A hydraulic damper rides in each piston of a swivel unit, and its 4 mm rod strikes this part. Moving the part along its axis sets how much of the damper's stroke is used.

Take the cover's outer face as zero, outward positive. The part sits in a sleeve: an M12 × 1 thread from +3 to +19.5 mm, then a smooth 13 mm bore inward to −9 mm. A circlip there has its near face at −10.5 mm. For the normal 10 mm of damping the rod must be met at −23.4 mm. The range is 4 to 11.5 mm, and the part must not be able to go further in, or the damper bottoms. A nut 4 mm high locks it on the sleeve's outer end. The blow is 1,500 N. Behind it is air at 6.5 bar, which must not escape. Users turn it with a hexagon key. Two a unit, 3,000 a year.

The rod hits the same spot at every second swing, so the screw is 42CrMo4 with an induction-hardened tip, turned from bar and blackened. The stem behind the tip is 6 mm across: 1,500 N on 28 mm² is 53 MPa.

A 12.9 mm head slides in the 13 mm bore and carries an O-ring. It also limits the travel. Its inner face stands at −9 mm, 1.5 mm from the circlip, so damping ends at 11.5 mm. Its outer face stands at −3 mm and meets the end of the bore after 6 mm, at 4 mm of damping. The screw therefore can't be wound out under pressure.

The M12 thread runs to +25.5 mm. That leaves 6 mm outside the sleeve in the normal setting and 4.5 mm at the deepest, enough for the 4 mm nut. A 6 mm hexagon socket, 5 mm deep, is broached into the end, with a drilled pilot behind it as chip room.

The part in FreeCAD (millimetres):

```python
"""Stroke screw."""

import math
import FreeCAD as App
import Part
from FreeCAD import Vector

BODY_L = 127
COVER_T = 11.5
LEAD_IN, EDGE, THREAD_CHAMFER = 0.5, 0.2, 0.7
DRILL_POINT = 140
GROOVE_W = 2
GROOVE_H = 1.2
MODULE = 1.5
TEETH = 18
SWING = 90
PITCH_R = MODULE * TEETH / 2
MM_PER_DEGREE = math.radians(PITCH_R)
STROKE = SWING * MM_PER_DEGREE  # 21.2 mm, 42 cm3 of air a double swing
PISTON_L = 76
ROD_OUT = 13
DAMPING = 10
STOP_Z = PISTON_L / 2 + STROKE / 2 - BODY_L / 2 - COVER_T
SLEEVE_BORE_D = 13
STROKE_M = 12
STROKE_END = 25.5
SOCKET_AF = 6
SOCKET_H = 5
STROKE_TIP_Z = STOP_Z + ROD_OUT - DAMPING
STROKE_TIP_D, STROKE_HEAD_D, STROKE_HEAD_Z0, STROKE_HEAD_Z1, STROKE_NECK_D = 6, 12.9, -9, -3, 10.5
STROKE_RING_Z = (STROKE_HEAD_Z0 + STROKE_HEAD_Z1) / 2


def tan(degrees):
    return math.tan(math.radians(degrees))


def point_height(d, point=DRILL_POINT):
    return d / 2 / tan(point / 2)


def half_section(points):
    """Half the section of a round piece, from (diameter, z)."""
    return Part.Face(Part.makePolygon([Vector(d / 2, 0, z) for d, z in points + points[:1]]))


def revolve(face):
    return face.revolve(Vector(0, 0, 0), Vector(0, 0, 1), 360)


def hexagon(across_flats, z=0):
    r = across_flats / 2 / math.cos(math.radians(30))
    corners = [Vector(r * math.cos(math.radians(60 * i)), r * math.sin(math.radians(60 * i)), z) for i in range(6)]
    return Part.Face(Part.makePolygon(corners + corners[:1]))


def drilled(shape, z, d, depth, point=DRILL_POINT):
    h = point_height(d, point)
    shape = shape.cut(Part.makeCylinder(d / 2, depth, Vector(0, 0, z - depth))).removeSplitter()
    return shape.cut(Part.makeCone(0, d / 2, h, Vector(0, 0, z - depth - h))).removeSplitter()


def ring_groove(bore, z):
    """The groove of an O-ring that seals in this bore."""
    floor, z0, z1 = bore - 2 * GROOVE_H, z - GROOVE_W / 2, z + GROOVE_W / 2
    return half_section([(floor, z0), (bore, z0), (bore, z1), (floor, z1)])


c, e, t = LEAD_IN, EDGE, THREAD_CHAMFER
screw = revolve(half_section([(0, STROKE_TIP_Z), (STROKE_TIP_D - 2 * c, STROKE_TIP_Z), (STROKE_TIP_D, STROKE_TIP_Z + c), (STROKE_TIP_D, STROKE_HEAD_Z0),
                              (STROKE_HEAD_D - 2 * e, STROKE_HEAD_Z0), (STROKE_HEAD_D, STROKE_HEAD_Z0 + e), (STROKE_HEAD_D, STROKE_HEAD_Z1 - e),
                              (STROKE_HEAD_D - 2 * e, STROKE_HEAD_Z1), (STROKE_NECK_D, STROKE_HEAD_Z1), (STROKE_NECK_D, 0), (STROKE_M, 0),
                              (STROKE_M, STROKE_END - t), (STROKE_M - 2 * t, STROKE_END), (0, STROKE_END)]))
screw = screw.cut(revolve(ring_groove(SLEEVE_BORE_D, STROKE_RING_Z)))
screw = screw.cut(hexagon(SOCKET_AF, STROKE_END).extrude(Vector(0, 0, -SOCKET_H)))
# pilot and chip room of the broach
screw = drilled(screw, STROKE_END, SOCKET_AF, SOCKET_H + 1.5)
screw = screw.cut(Part.makeCone(SOCKET_AF / 2, SOCKET_AF / 2 + c, c, Vector(0, 0, STROKE_END - c)))

result = screw.removeSplitter()
Part.show(result)
```
